The back of a robot cell has a window opening of 505 × 680 mm between aluminium profiles, and behind it stands a parts bowl that is filled by hand. A hinged door covers the opening. All round the door there is a 3 mm gap to the profiles, which must not let fingers or stray parts through. Your part closes that gap and leaves a way in to the bowl.

The profiles have slots 8.2 mm wide and 12.2 mm deep. A rubber gasket in them takes 5 mm sheet and grips 10 mm of it. The door's sheet is 499 × 674 mm, centred on the opening, and shuts 0.5 mm outside your part's outer face. On its inner face the door has an upright bar, 50 mm wide, 12 mm thick and 600 mm high, centred on the opening's height, with its middle 363 mm from the opening's hinge side. Three screw heads, 9.5 mm across, stand in a row 43 mm from that side, the outer two 270 mm above and below the middle. Bar and heads must pass through your part as the door shuts. The operator needs a clear way in of at least 390 × 550 mm. It should match the other windows at that end of the cell, which are dark red and see-through. It stands indoors and carries no load except a nudge from a container. 40 a year.

A frame cut from one sheet does both jobs. Its outside is 525 × 700 mm, 10 mm more than the opening on each side for the gasket's grip. Its inside is 441 × 616 mm, more than the operator asks for. The door's bar passes through it with 8 mm to spare above and below, and the screw heads clear its hinge side by 6 mm.

That leaves 32 mm of frame in view. The shut door overlaps it by 29 mm all round, so the 3 mm gap at the door's edge always has sheet behind it.

I use 5 mm dark red acrylic. It comes in the right tint, and the laser leaves a smooth edge where hands pass. Acrylic cracks from sharp inner corners, so those have a 5 mm radius. The sheet has no holes, because the gasket holds it on all four sides. The frame is 42 mm wide in all and weak until it is fitted; it should be carried flat.

CAD program (CadQuery, mm):

```python
"""Rear screen. A frame round the opening through which the bowl is filled; it covers the gap all round the feeder door."""

import cadquery as cq

HEIGHT = 1900
DECK = 1140
PROFILE = 40
HALF = PROFILE / 2
SCREEN_POST_X = 565
PANE_T = 5
PANE_GRIP = 10
SCREEN_MARGIN = 32


def pad(size, r, z0, z1):
    return (
        cq.Workplane("XY", origin=(0, 0, z0))
        .rect(size[0], size[1])
        .extrude(z1 - z0)
        .edges("|Z")
        .fillet(r)
    )


GUARD_H = HEIGHT - DECK
WINDOW_H = GUARD_H - 2 * PROFILE
PANES = {  # the opening that each fills
    "Front screen": (SCREEN_POST_X - HALF - PROFILE, WINDOW_H)}


def make_pane(name):
    return pad([v + 2 * PANE_GRIP for v in PANES[name]], 2, -PANE_T / 2, PANE_T / 2)


result = make_pane("Front screen").cut(
    pad([v - 2 * SCREEN_MARGIN for v in PANES["Front screen"]], 5, -PANE_T, PANE_T)
)
```
